Water seeps through the seams between a floor scrubber's covers and drips toward an upright steel tray that carries the electrics, so a shield is wanted along the tray's top edge. Taking the tray's middle line, its front face and its flat top edge as datum, that edge is level to 70 mm either side and then falls to 75 mm below at 205 mm out; the tray is 4.8 mm thick, and the units on it stand up to 60 mm forward and, lower down, reach 235 mm out. All are sealed, the outer ones to IP65, except one open circuit board, which reaches 165 mm out; the shield bears only its own weight and vibration, and 300 are fitted a year.

The tray's top edge already has the shape of a roof, so I let the shield follow it: one strip of 1.9 mm S235 with two bends, welded along the edge and powder coated with the tray. It needs no brackets or screws.

The strip covers the tray's thickness and stands 68 mm forward, 8 mm past the deepest unit. Its sides fall at 29°, so water runs outward. Sheet this thin is stiff enough, because the folds brace it and it carries nothing.

Each side ends about 200 mm out, just inside the tray's corner and 35 mm beyond the open circuit board. The lower units reach 235 mm, so their outer ends can still catch the run-off; I rely on their IP65 sealing there. The 140 mm crown is level, so some water may stand on it. The coating has to cover the weld for that reason.

The model, in CadQuery:

```python
"""Drip roof. What drips through the seams of the covers runs off beside the open circuit board.
Forward is -y. The tray's middle line is at x = 0, its front face at y = 272 and its flat top edge at z = 1000."""

import math
import cadquery as cq

THIN, PLATE = 1.9, 4.76  # stock gauges
BEND_R = 2
TRAY_Y = 272
ROOF_DEPTH = 68

eaves, ridge = (205, 925), (70, 1000)
pitch = math.atan2(ridge[1] - eaves[1], eaves[0] - ridge[0])
end = (eaves[0] - 6 * math.cos(pitch), eaves[1] + 6 * math.sin(pitch))
bend_x = ridge[0] - BEND_R * math.tan(pitch / 2)


def bend(radius, angle):
    """A point (x, z) on the right bend, at an angle from straight up."""
    return (bend_x + radius * math.sin(angle), ridge[1] - BEND_R + radius * math.cos(angle))


# The right half of the section, from the underside round to the top
roof = (
    cq.Workplane("XZ", origin=(0, TRAY_Y - ROOF_DEPTH, 0))
    .moveTo(0, ridge[1])
    .lineTo(bend_x, ridge[1])
    .threePointArc(bend(BEND_R, pitch / 2), bend(BEND_R, pitch))
    .lineTo(*end)
    .lineTo(end[0] + THIN * math.sin(pitch), end[1] + THIN * math.cos(pitch))
    .lineTo(*bend(BEND_R + THIN, pitch))
    .threePointArc(bend(BEND_R + THIN, pitch / 2), bend(BEND_R + THIN, 0))
    .lineTo(0, ridge[1] + THIN)
    .close()
    .extrude(-(ROOF_DEPTH + PLATE))
    .mirror("YZ", union=True)
)

result = roof
```
